Needed: the rear end shield of a servo motor, 10,000 a year. It carries the bearing that fixes the shaft lengthwise. Datum: joint face and shaft axis, z to the rear.

- Housing: bore 120 mm, M5 threads at (35, 59) and every 90 degrees from there. Coolant spray outside.
- Bearing 20 x 47 x 14, front face at z = 6; 0.3 kN radial, 100 N toward the rear.
- A 3 mm plate clamps the outer ring; M4 screws on a 62 mm circle at 90, 210 and 330 degrees.
- Encoder cover: 80 mm inside, on a 2 mm gasket pressed to 1.7; four M4 screws on a 100 mm circle at 45 degrees.
- Earth lead: M4 ring terminal inside at (-24, 40), on bare metal.
- Winding ends reach back to z = -11.
- Outline within 130 mm square; M8 screws at 45 degrees, 72.5 mm from the axis, need tool access from behind.

Bosses on both faces, a hub and a spigot in one piece, at this volume, point to die-cast A380 with the seats turned afterwards.

The bearing seat is 13.85 mm deep for a 14 mm ring. The ring stands 0.15 mm proud, so the plate clamps it before it touches the hub. The hub is 55 mm across, which leaves 4 mm of wall round the seat.

The spigot is 119.92 mm across and 6 mm long. Its groove leaves 1.2 mm for a 1.5 mm O-ring, a squeeze of 20%.

The plate is 10 mm thick at the screws, but pockets from the rear leave a 3 mm floor, so the casting has no thick lumps. A low lip centres the encoder cover. The corners are cut back, 7.2 mm clear of the M8 screws' centres. The earth boss is spot-faced to give the terminal clean metal, and ends at z = -2, 9 mm clear of the winding.

The model, in FreeCAD:

```python
"""Rear shield."""

import math
import FreeCAD as App
import Part
from FreeCAD import Vector

FLANGE = 130
TIE_PLACE = (35, 59)
TIE_CLEAR = 5.5
TIE_BORE = 10
REAR_TIE_BORE = 9.5
TIE_SINK = 5.5
STOCK = 0.5  # on the machined faces of castings and profiles
OUTER_DRAFT, INNER_DRAFT = 1.5, 3
EDGE_BREAK, CAST_ROUND = 0.4, 0.5  # on the shields' outer edges
REAR_BEARING = (20, 47, 14)
SPIGOT_L, SPIGOT_WALL, SPIGOT_PLAY = 6, 3.2, 0.08
RIM_WALL, CORE_R = 2.7, 1.1  # round the pockets that core the shields out
RING_GROOVE_W = 2.15
RING_GROOVE_DEPTH = 1.2
RING_GROOVE_FROM = 1.8
RECESS = 42
RECESS_FLAT = 49.3
REAR_BORE = 120
SHIELD_T, SHIELD_FLOOR, REAR_HUB_D, REAR_SEAT_FLOOR, REAR_HUB_START, SHOULDER_BORE = 10, 4, 55, 6, 2.5, 40
BEARING_CLAMP = 0.15  # the rear bearing's outer ring stands this proud of its hub, so that the retainer clamps it
REAR_HUB_END = REAR_SEAT_FLOOR + REAR_BEARING[2] - BEARING_CLAMP
RETAINER_PCD = 62
BOSS_D, COVER_BOSS_END, M4_THREAD, M4_RUNOUT = 9, -4, 8.5, 1.5
EARTH_PLACE, EARTH_BOSS_END, EARTH_THREAD, SPOT_FACE_D = (-24, 40), -2, 7.5, 12  # the boss's end is spot-faced and left bare
COVER_D = 86
COVER_WALL = 3
COVER_PCD = 100
ORIGIN, AXIS_X, AXIS_Z = Vector(0, 0, 0), Vector(1, 0, 0), Vector(0, 0, 1)


def turned(point, angle):
    c, s = math.cos(math.radians(angle)), math.sin(math.radians(angle))
    return (point[0] * c - point[1] * s, point[0] * s + point[1] * c, *point[2:])


def circle_of(pcd, count, start=0):
    return [turned((pcd / 2, 0), start + 360 * k / count) for k in range(count)]


def corner_arcs(points, inset=0):
    """Each corner (x, y) or (x, y, radius) of a closed outline as the points (start,) or (start, middle, end).

    The inset moves the rounded corners of a counterclockwise outline inwards.
    """
    corners = []
    for before, here, after in zip([points[-1], *points], points, [*points[1:], points[0]]):
        p = Vector(here[0], here[1], 0)
        if len(here) < 3 or not here[2]:
            corners.append((p,))
            continue
        radius = here[2]
        a = (Vector(before[0], before[1], 0) - p).normalize()
        b = (Vector(after[0], after[1], 0) - p).normalize()
        half = a.getAngle(b) / 2
        reach = radius / math.tan(half)
        inwards = (a + b).normalize()
        centre = p + inwards * (radius / math.sin(half))
        arc = (p + a * reach, centre - inwards * radius, p + b * reach)
        scale = (radius - inset if a.cross(b).z < 0 else radius + inset) / radius
        corners.append(tuple(centre + (q - centre) * scale for q in arc))
    return corners


def outline(corners, z=0):
    """A closed wire through the corners' arcs, with straight lines between them."""
    edges = []
    for a, b in zip(corners, [*corners[1:], corners[0]]):
        if len(a) == 3:
            edges.append(Part.Arc(*a).toShape())
        if (a[-1] - b[0]).Length > 1e-6:
            edges.append(Part.LineSegment(a[-1], b[0]).toShape())
    return Part.Wire(edges).translated(Vector(0, 0, z))


def revolved(points):
    """Half a section, as (radius, z), revolved about z."""
    face = Part.Face(outline(corner_arcs(points))).rotated(ORIGIN, AXIS_X, 90)
    return face.revolve(ORIGIN, AXIS_Z, 360)


TIES = [turned(TIE_PLACE, 90 * k) for k in range(4)]
COVER_SCREWS = circle_of(COVER_PCD, 4, 45)
RETAINER_SCREWS = circle_of(RETAINER_PCD, 3, 90)


def spigot_cut(bore, z, way, length):
    """What the lathe takes off round a spigot that starts at the face z: seat, O-ring groove and lead-in."""
    r = (bore - SPIGOT_PLAY) / 2
    root, a, b = bore / 2 - RING_GROOVE_DEPTH, RING_GROOVE_FROM, RING_GROOVE_FROM + RING_GROOVE_W
    points = [(FLANGE, 0), (r, 0), (r, a), (root, a), (root, b), (r, b), (r, length - 0.6), (r - 0.6, length), (r - 0.6, length + 1), (FLANGE, length + 1)]
    return revolved([(x, z + way * h) for x, h in points])


def rim_edges(part, z):
    """The outer edges of a shield's face at z."""
    faces = [f for f in part.Faces if f.BoundBox.ZMin > z - 0.01 and f.BoundBox.ZMax < z + 0.01]
    return max(faces, key=lambda face: face.BoundBox.XLength).OuterWire.Edges


def rear_shield_corner(wall):
    """One of the outline's four recessed corners."""
    half, recess, flat = FLANGE / 2 - wall, RECESS + 0.5 - wall, RECESS_FLAT + 0.5 - 0.4 * wall
    return [(half, recess, 2), (flat, recess, 1.5), (recess, flat, 1.5), (recess, half, 2)]


def moat_outline(z, inset):
    """The moat between two neighbouring screws."""
    web, angle = REAR_TIE_BORE + 4, math.degrees(math.atan2(*TIE_PLACE[::-1]))
    side, bore = web / 2, REAR_BORE / 2 - 0.8
    c, s = math.cos(math.radians(angle)), math.sin(math.radians(angle))
    corner = rear_shield_corner(RIM_WALL)

    # where the sides of the webs meet the outer wall
    first = turned(((corner[0][0] - side * c) / s, side, CORE_R), angle - 90)
    last = turned(((corner[2][0] - side * s) / c, -side, CORE_R), angle)
    points = [turned((bore, side), angle - 90), first, *corner[:3], last, turned((bore, -side), angle)]
    outer = corner_arcs(points, inset)[1:-1]

    # the round between a web and the bore's wall, with x along the web
    centre = Vector(math.sqrt((bore + CORE_R) ** 2 - (side + CORE_R) ** 2), side + CORE_R, 0)
    radius = CORE_R - inset
    to_bore, to_web = centre * (-1 / centre.Length), Vector(0, -1, 0)
    arc = [centre + d * radius for d in (to_bore, (to_bore + to_web).normalize(), to_web)]
    start = tuple(Vector(*turned((p.x, p.y), angle - 90)) for p in arc)
    end = tuple(Vector(*turned((p.x, -p.y), angle)) for p in reversed(arc))
    inner = (end[-1], Vector(*turned((bore + inset, 0), angle - 45)), start[0])
    return outline([start, *outer, end, inner], z)


def rear_shield_cores():
    """A moat in the rear face, from each screw to the next."""
    depth = SHIELD_T - SHIELD_FLOOR + 1
    bottom = moat_outline(SHIELD_T - depth, depth * math.tan(math.radians(INNER_DRAFT)))
    core = Part.makeLoft([bottom, moat_outline(SHIELD_T, 0)], True, True)
    return [core.rotated(ORIGIN, AXIS_Z, 90 * k) for k in range(4)]


def rear_shield_casting():
    floor, room, seat, lip = SHIELD_T - SHIELD_FLOOR, REAR_BORE / 2 - SPIGOT_WALL, REAR_BEARING[1] / 2 - 0.3, COVER_D / 2 - COVER_WALL - 0.3
    shoulder = REAR_SEAT_FLOOR + STOCK
    points = [turned(p, 90 * k) for k in range(4) for p in rear_shield_corner(0)]
    inset = (SHIELD_T + STOCK) * math.tan(math.radians(OUTER_DRAFT + 0.2))
    casting = Part.makeLoft([outline(corner_arcs(points), -STOCK), outline(corner_arcs(points, inset), SHIELD_T)], True, True)
    casting = casting.makeFillet(CAST_ROUND, rim_edges(casting, SHIELD_T))
    casting = casting.cut(Part.makeCylinder(room + 2, FLANGE, Vector(0, 0, -FLANGE / 2)))
    # spigot, floor, hub with its cored seat, and the lip that centres the cover
    body = revolved([
        (REAR_BORE / 2 + STOCK + 0.1, -STOCK), (REAR_BORE / 2 + STOCK - 0.2, -SPIGOT_L), (room, -SPIGOT_L), (room - 0.7, floor, 1.5), (REAR_HUB_D / 2 - 2, floor, 1.2),
        (REAR_HUB_D / 2 - 2.4, REAR_HUB_START, 0.8), (SHOULDER_BORE / 2 - 0.3, REAR_HUB_START), (SHOULDER_BORE / 2 - 0.7, shoulder), (seat - 0.7, shoulder), (seat, REAR_HUB_END + STOCK),
        (REAR_HUB_D / 2, REAR_HUB_END + STOCK), (REAR_HUB_D / 2 + 0.6, SHIELD_T, 1), (lip - 2.4, SHIELD_T, 0.8), (lip - 2.1, SHIELD_T + 3, 0.6), (lip - 0.2, SHIELD_T + 3, 0.6),
        (lip, SHIELD_T), (REAR_BORE / 2 + 1, SHIELD_T), (REAR_BORE / 2 + 1, 1)])
    casting = casting.fuse(body).removeSplitter()
    bosses = [Part.makeCone(BOSS_D / 2, BOSS_D / 2 - 0.6, REAR_HUB_END + STOCK - SHIELD_T + 1, Vector(x, y, SHIELD_T - 1)) for x, y in RETAINER_SCREWS]
    bosses += [Part.makeCone(BOSS_D / 2 - 0.6, BOSS_D / 2, floor + 1 - COVER_BOSS_END, Vector(x, y, COVER_BOSS_END)) for x, y in COVER_SCREWS]
    bosses.append(Part.makeCone(BOSS_D / 2, BOSS_D / 2 + 0.6, floor + 1 + STOCK - EARTH_BOSS_END, Vector(*EARTH_PLACE, EARTH_BOSS_END - STOCK)))
    casting = casting.multiFuse(bosses).removeSplitter()
    for x, y in TIES:  # cored, then drilled
        casting = casting.cut(Part.makeCone(TIE_BORE / 2 - 0.95, TIE_BORE / 2 - 0.55, TIE_SINK - STOCK, Vector(x, y, SHIELD_T - TIE_SINK + STOCK)))
        casting = casting.cut(Part.makeCone(TIE_CLEAR / 2 - 1, TIE_CLEAR / 2 - 0.2, SHIELD_T + STOCK, Vector(x, y, -STOCK)))
    cores = rear_shield_cores()
    casting = casting.cut(cores)
    mouths = [e for e in casting.Edges
              if e.Vertexes and all(abs(v.Z - SHIELD_T) < 1e-4 for v in e.Vertexes)
              and any(core.distToShape(e.Vertexes[0])[0] < 1e-4 for core in cores)]
    return casting.makeFillet(CAST_ROUND, mouths)


REAR_BORES = [(REAR_BEARING[1] / 2 + 0.5, REAR_HUB_END), (REAR_BEARING[1] / 2, REAR_HUB_END - 0.5), (REAR_BEARING[1] / 2, REAR_SEAT_FLOOR),
              (SHOULDER_BORE / 2, REAR_SEAT_FLOOR), (SHOULDER_BORE / 2, REAR_HUB_START)]
REAR_THREADS = ([((x, y, REAR_HUB_END), -1, M4_THREAD) for x, y in RETAINER_SCREWS] + [((x, y, SHIELD_T), -1, M4_THREAD) for x, y in COVER_SCREWS]
                + [((*EARTH_PLACE, EARTH_BOSS_END), 1, EARTH_THREAD)])

shield = rear_shield_casting()
shield = shield.cut(spigot_cut(REAR_BORE, 0, -1, SPIGOT_L))
shield = shield.makeChamfer(EDGE_BREAK, rim_edges(shield, 0))
shield = shield.cut(revolved([(0, REAR_HUB_END + 1), (FLANGE, REAR_HUB_END + 1), (FLANGE, REAR_HUB_END), *REAR_BORES, (0, REAR_HUB_START)]))
for x, y in TIES:
    shield = shield.cut(Part.makeCylinder(TIE_CLEAR / 2, SHIELD_T, Vector(x, y, 0)))
    shield = shield.cut(Part.makeCylinder(REAR_TIE_BORE / 2, TIE_SINK, Vector(x, y, SHIELD_T - TIE_SINK)))
shield = shield.cut(Part.makeCylinder(SPOT_FACE_D / 2, 2 * STOCK, Vector(*EARTH_PLACE, EARTH_BOSS_END - 2 * STOCK)))
for mouth, way, length in REAR_THREADS:
    shield = shield.cut(Part.makeCylinder(2, length, Vector(*mouth), Vector(0, 0, way)))
    shield = shield.cut(Part.makeCylinder(1.65, length + M4_RUNOUT, Vector(*mouth), Vector(0, 0, way)))

result = shield.removeSplitter()
Part.show(result)
```
